Four of these stand at the corners of a box-shaped pedestal that carries a robot's camera head. Together they bear about 15 kg.
- Each fills the height of 234 mm between deck and top plate. An M5 screw comes into it from below and another from above, both on its axis.
- An end panel lies against one side: M4 screws, 45 mm from each end.
- A removable cover lies against the next side: M4 thumb screws, 18 mm from each end, used often.
- On the side opposite the end panel, frame rails 20 mm square are welded to it at top and bottom, and the welds are dressed flush.
- The corners of the box are mirror images of each other; one part for all four is wanted.
- 480 a year.

Each post carries some 40 N, so strength doesn't set the section; the threads do. Solid 20 mm square bar gives every screw full depth from any side and matches the rails. A tube would need an insert at each of the six holes.

I saw 6061-T6 bar to 234 mm and tap it in a jig. The end threads are M5, 11.3 mm deep. Their drill point ends about 14 mm in, so it stays clear of the thumb screw's hole at 18 mm. The side threads are M4, about 9 mm deep, more than twice their diameter, which suits screws that are undone often.

Both pairs of side holes lie symmetrically about the middle. Turned end for end, the post becomes its own mirror image, and one part fits all four corners.

The part in CadQuery (millimetres):

```python
"""Post."""

import math
import cadquery as cq

PITCH = {3: 0.5, 4: 0.7, 5: 0.8, 6: 1, 8: 1.25}
POST = 20
POST_H = 234
KNOB_INSET, PANEL_SCREW_INSET = 18, 45


def tan(angle):
    return math.tan(math.radians(angle))


def pair(span):
    """Two points, a span apart along x."""
    return [(i * span / 2, 0) for i in (-1, 1)]


def tapped(body, d, depth, plane, at=((0, 0),)):
    """Blind threads, with the tap drill's hole below them; it ends in the drill's point."""
    core, deep = (d - PITCH[d]) / 2, depth + 1.5 * PITCH[d] + 0.2
    tool = (
        cq.Workplane("XZ")
        .polyline([(0, 0), (d / 2, 0), (d / 2, -depth), (core, -depth), (core, -deep), (0, -deep - core / tan(59))])
        .close()
        .revolve(360, (0, 0, 0), (0, 1, 0))
        .val()
    )
    for x, y in at:
        body = body.cut(cq.Workplane(obj=tool.moved(plane.location * cq.Location((x, y, 0)))))
    return body


def facing(origin, normal, x_dir):
    return cq.Plane(origin=origin, xDir=x_dir, normal=normal)


def top(z):
    return facing((0, 0, z), (0, 0, 1), (1, 0, 0))


def underside(z):
    return facing((0, 0, z), (0, 0, -1), (1, 0, 0))


def make_post():
    part = cq.Workplane("XY").box(POST, POST, POST_H)
    for end in (top(POST_H / 2), underside(-POST_H / 2)):
        part = tapped(part, 5, 11.3, end)
    part = tapped(part, 4, 9.2, facing((POST / 2, 0, 0), (1, 0, 0), (0, 0, 1)), pair(POST_H - 2 * PANEL_SCREW_INSET))
    part = tapped(part, 4, 9, facing((0, POST / 2, 0), (0, 1, 0), (0, 0, 1)), pair(POST_H - 2 * KNOB_INSET))
    return part


result = make_post()
```
